Every drive of a paddy robot joins a gearmotor to a bearing sleeve that carries the output axle. This part sits between the two and lines them up. There are four in a robot, so 200 a year.

Datum: the gearmotor's front face, on its axis; z toward the axle.
- Gearmotor: 42 mm across, pilot 22 mm by 2 high, four M4 threads on a 35 mm circle at 0, 90, 180 and 270 degrees.
- Sleeve: flat flange 68 mm across, with four M4 through-screws on a 60 mm circle at 45 degrees to the motor's. They also pass this part.
- The sleeve's own O-ring, 47 x 1.5, seals on this part's front.
- Housing behind: flat face round a 42.6 mm bore, to be sealed with another O-ring of 47 x 1.5.
- Peak torque 12 N m.
- Under water, in mud.

Alignment comes first, so the 22 mm pilot bore and the recess that centres the 68 mm sleeve are turned in one chucking. The recess is formed by a lip 2 mm high and 2 mm thick, on an outside diameter of 72.

The plate is 4 mm thick: the pilot takes 2 mm of that, and the motor screws' countersinks 2.2 mm. Countersunk heads are needed because the sleeve lies flat on them. They end at a radius of 22 mm, inside the sleeve's O-ring.

At 12 N m each motor screw carries 12 / (4 x 0.0175) = 171 N, which is light for M4.

The back has a groove 1.15 mm deep for the 1.5 mm cord, a squeeze of 23%. It runs between the motor and the outer screws, so those screws stay on the wet side and need no seals. Aluminium 6061 turns cleanly and holds the bores' fits. The holes and the groove follow on the mill.

The part in CadQuery (millimetres):

```python
"""Motor plate. Its bore centres the gearmotor and its lip the sleeve, so that shaft and axle are in line."""

import cadquery as cq

CLEAR = {2.2: 2.6, 2.9: 3.3, 3: 3.4, 4: 4.5, 4.2: 4.6, 5: 5.5, 6: 6.6}  # clearance holes
MOTOR_PILOT = 22
MOTOR_PCD = 35
FLANGE_D = 68
FLANGE_PCD = 60
PLATE_D = 72
PLATE_T = 4
PLATE_LIP = 2
RING_BORE, RING_CORD, GROOVE_W, GROOVE_H = 47, 1.5, 2, 1.15


def turned(profile):
    """A half section (r, z), revolved about z."""
    return cq.Workplane("XZ").polyline(profile).close().revolve(360, (0, 0, 0), (0, 1, 0))


def ring_groove(ring_bore):
    mean = ring_bore + RING_CORD
    return cq.Workplane("XY").circle((mean + GROOVE_W) / 2).circle((mean - GROOVE_W) / 2).extrude(GROOVE_H)


def countersink_d(size):
    """For an ISO 10642 head."""
    return round(2.24 * size, 2)


PLATE_BORE = [(FLANGE_D / 2 + 0.4, PLATE_T + PLATE_LIP), (FLANGE_D / 2, PLATE_T + PLATE_LIP - 0.4), (FLANGE_D / 2, PLATE_T), (MOTOR_PILOT / 2, PLATE_T), (MOTOR_PILOT / 2, 0)]

plate_top = cq.Workplane("XY", origin=(0, 0, PLATE_T))

plate = (
    turned(PLATE_BORE + [(PLATE_D / 2, 0), (PLATE_D / 2, PLATE_T + PLATE_LIP)])
    .cut(ring_groove(RING_BORE))
    .copyWorkplane(plate_top)
    .polarArray(FLANGE_PCD / 2, 45, 360, 4)
    .hole(CLEAR[4])
    .copyWorkplane(plate_top)
    .polarArray(MOTOR_PCD / 2, 0, 360, 4)
    .cskHole(CLEAR[4], countersink_d(4), 90)
)

result = plate
```
